Inside a reactor for hydrogen and ammonia, a graphite disc turns at up to 1150 °C above a flat, water-cooled induction coil. We need a screen between them. It should throw the disc's heat back and keep purge gas round the coil, and the coil's 20 kHz field must pass through it.

Take the disc's axis and the top of the coil as datum. The coil's turns lie at radii from 110 to 358 mm and can carry the screen. The disc's underside runs 10 mm above them. A fixed graphite ring of 740 mm bore surrounds both. The disc's hub, 90 mm across, turns in the middle.

A pyrometer's sapphire rod, 4 mm thick, comes up between two turns at radius 201 mm. Its tip ends 5 mm above the datum and must see the disc.

The screen is lifted out when the reactor is serviced. Two reactors a system make 40 a year.

The induction field rules out metal and graphite, which would heat up themselves. Opaque quartz doesn't conduct, scatters the disc's radiation and bears the heat. The shield is cut from plate and annealed, and its rim is ground to size.

It is a flat ring 4 mm thick that simply lies on the coil. That leaves 10 - 4 = 6 mm to the turning disc.

The rim is 738 mm across, so the graphite ring centres it with 1 mm of play all round, and little purge gas escapes there. Quartz hardly grows: 738 x 0.00000055 x 1100 = 0.4 mm.

The middle hole is 100 mm, 5 mm clear of the hub on every side.

A 10 mm hole at radius 201 mm lets the pyrometer's rod through, with 3 mm round it. That is more than the shield can shift sideways. The rod's tip stands 1 mm above the quartz, so nothing blocks its view.

The model, in FreeCAD:

```python
"""Heat shield."""

import math

import FreeCAD as App
import Part
from FreeCAD import Vector

BASE_LAND = 201
LIGHT_PIPE_ANGLE = 315
SHIELD_T, SHIELD_BORE, SHIELD_PLAY, SIGHT_HOLE = 4, 100, 2, 10
DISC_D = 730
COLLECTOR_BORE = DISC_D + 10


def polar(r, angle):
    return r * math.cos(math.radians(angle)), r * math.sin(math.radians(angle))


LIGHT_PIPE_AT = polar(BASE_LAND, LIGHT_PIPE_ANGLE)


def make_heat_shield():
    """Opaque quartz on the coil, centred by the collector: it throws the disc's heat back, and keeps the purge gas round the coil."""
    shield = Part.makeCylinder((COLLECTOR_BORE - SHIELD_PLAY) / 2, SHIELD_T)
    shield = shield.cut(Part.makeCylinder(SHIELD_BORE / 2, SHIELD_T))
    return shield.cut(Part.makeCylinder(SIGHT_HOLE / 2, SHIELD_T, Vector(*LIGHT_PIPE_AT, 0)))


result = make_heat_shield()
Part.show(result)
```
